A garlic press needs a perforated floor and rear wall that swing up on a hinge for cleaning.

Datum: hinge axis; x rearward, z up.

- Welds under a tube 8 mm across and 16 mm long, centred on the hinge. Arms of the pressing shoe turn beside it, from 8.2 mm off the mid-plane.
- Side walls are 21 mm apart. Ledges 0.8 mm wide, from x = 1, carry the floor at z = −5.8, dipping to −6.2 at x = 17 and rising to −5.5 at x = 43.
- The shoe's toe sweeps a 42.2 mm radius about the hinge; the rear wall must follow it to 26° above the hinge.
- The side walls turn inward along a line through x = 54, z = 0 and x = 41, z = 25, and can back the rear wall there.
- Pressure up to 1.2 MPa with every hole blocked.
- No opening may pass a 3 mm ball. A finger must be able to lift the floor.
- Dishwasher; 100,000 a year.

Blocked holes set the thickness. Across a 20 mm span, 1.2 MPa gives 60 N·mm per mm of length. With 2.3 mm of every 6 mm lost to holes along the middle, 1.8 mm sheet works at about 180 MPa. Stainless steel 304 yields at 205 MPa or more.

The strip is 20.8 mm wide, which leaves 0.1 mm a side. In front it narrows to a 16 mm tongue that passes between the shoe's arms and meets the tube.

There are 54 staggered holes of 2.3 mm, in rows of four and five. The outer two of the second row open into the tongue's edge. The last row reaches the rear bend, so the holes are pierced after forming to stay round.

The rear wall is an arc of 42.5 mm inside radius, 0.3 mm clear of the toe. It ends in an outward lip for the finger, with corners rounded to 3 mm.

The model, in CadQuery:

```python
"""Sieve."""

import math
import cadquery as cq


def sind(angle):
    return math.sin(math.radians(angle))


def cosd(angle):
    return math.cos(math.radians(angle))


def tand(angle):
    return math.tan(math.radians(angle))


def turned(corner, angle):
    x, z = corner
    return x * cosd(angle) - z * sind(angle), x * sind(angle) + z * cosd(angle)


SEAL_GAP = 0.2
CHAMBER_W = 21
SIEVE_T, KNUCKLE_D = 1.8, 8  # it bears the full grip with its holes blocked by skin
SIEVE_W, TONGUE_W, TONGUE_END, FLARE_FROM, FLARE_TO = CHAMBER_W - SEAL_GAP, 16, -1.2, 6, 15
CHAMBER_R, WALL_ANGLE = 42.5, 26  # the rear wall is an arc about the hinge
WALL_R = CHAMBER_R + SIEVE_T / 2
LIP_L, LIP_R = 3.1, 3  # the wall ends in a finger lip; under pressure its round corners bear on the neck
FALL, RISE, ARCH_X, FLOOR_R, CORNER_R = 2, 2, 17.5, 400, 3.5
FLOOR = [turned((along, -(KNUCKLE_D + SIEVE_T) / 2), -FALL) for along in (TONGUE_END, ARCH_X)]
FLOOR += [(WALL_R, FLOOR[1][1] + (WALL_R - FLOOR[1][0]) * tand(RISE))]
HOLE_D, HOLE_PITCH, FIRST_ROW_X, ROW_PITCH, ROWS = 2.3, 4, 6.5, 3, [4, 5] * 6
HOLES = [(FIRST_ROW_X + row * ROW_PITCH, (k - (count - 1) / 2) * HOLE_PITCH)
         for row, count in enumerate(ROWS) for k in range(count)]


def strip_side(offset):
    """Joints of the strip's profile from tongue to lip, offset to the left of its middle line."""
    front, arch, corner = FLOOR
    arch_l = FLOOR_R * tand((FALL + RISE) / 2)
    corner_l = CORNER_R * tand((90 - RISE) / 2)
    fold_r = WALL_R + CORNER_R
    joints = [
        (front, -FALL),
        ((arch[0] - arch_l * cosd(FALL), arch[1] + arch_l * sind(FALL)), -FALL),
        ((arch[0] + arch_l * cosd(RISE), arch[1] + arch_l * sind(RISE)), RISE),
        ((corner[0] - corner_l * cosd(RISE), corner[1] - corner_l * sind(RISE)), RISE),
        ((corner[0], corner[1] + corner_l), 90),
        ((WALL_R, 0), 90),
        (turned((WALL_R, 0), WALL_ANGLE), 90 + WALL_ANGLE),
        (turned((fold_r, CORNER_R), WALL_ANGLE), WALL_ANGLE),
        (turned((fold_r + LIP_L, CORNER_R), WALL_ANGLE), WALL_ANGLE),
    ]
    return [(x - offset * sind(heading), z + offset * cosd(heading)) for (x, z), heading in joints]


def sieve_strip(width):
    """Floor, corner, rear wall and lip, without holes."""
    inner, outer = strip_side(SIEVE_T / 2), strip_side(-SIEVE_T / 2)
    return (
        cq.Workplane("XZ")
        .moveTo(*inner[0])
        .lineTo(*inner[1])
        .tangentArcPoint(inner[2], relative=False)
        .lineTo(*inner[3])
        .tangentArcPoint(inner[4], relative=False)
        .lineTo(*inner[5])
        .tangentArcPoint(inner[6], relative=False)
        .tangentArcPoint(inner[7], relative=False)
        .lineTo(*inner[8])
        .lineTo(*outer[8])
        .lineTo(*outer[7])
        .tangentArcPoint(outer[6], relative=False)
        .tangentArcPoint(outer[5], relative=False)
        .lineTo(*outer[4])
        .tangentArcPoint(outer[3], relative=False)
        .lineTo(*outer[2])
        .tangentArcPoint(outer[1], relative=False)
        .lineTo(*outer[0])
        .close()
        .extrude(width / 2, both=True)
    )


lip_direction = cq.Vector(cosd(WALL_ANGLE), 0, sind(WALL_ANGLE))
sieve = (
    sieve_strip(SIEVE_W)
    .faces(cq.selectors.DirectionMinMaxSelector(lip_direction))
    .edges("not |Y")
    .fillet(LIP_R)
)

flare = (
    cq.Workplane("XY")
    .polyline([(-FLARE_FROM, TONGUE_W / 2), (FLARE_FROM, TONGUE_W / 2), (FLARE_TO, SIEVE_W / 2), (-FLARE_FROM, SIEVE_W / 2)])
    .close()
    .extrude(KNUCKLE_D, both=True)
)
sieve = sieve.cut(flare).cut(flare.mirror("XZ"))

holes = (
    cq.Workplane("XY", origin=(0, 0, FLOOR[0][1]))
    .pushPoints(HOLES)
    .circle(HOLE_D / 2)
    .extrude(CORNER_R, both=True)
)

result = sieve.cut(holes)
```
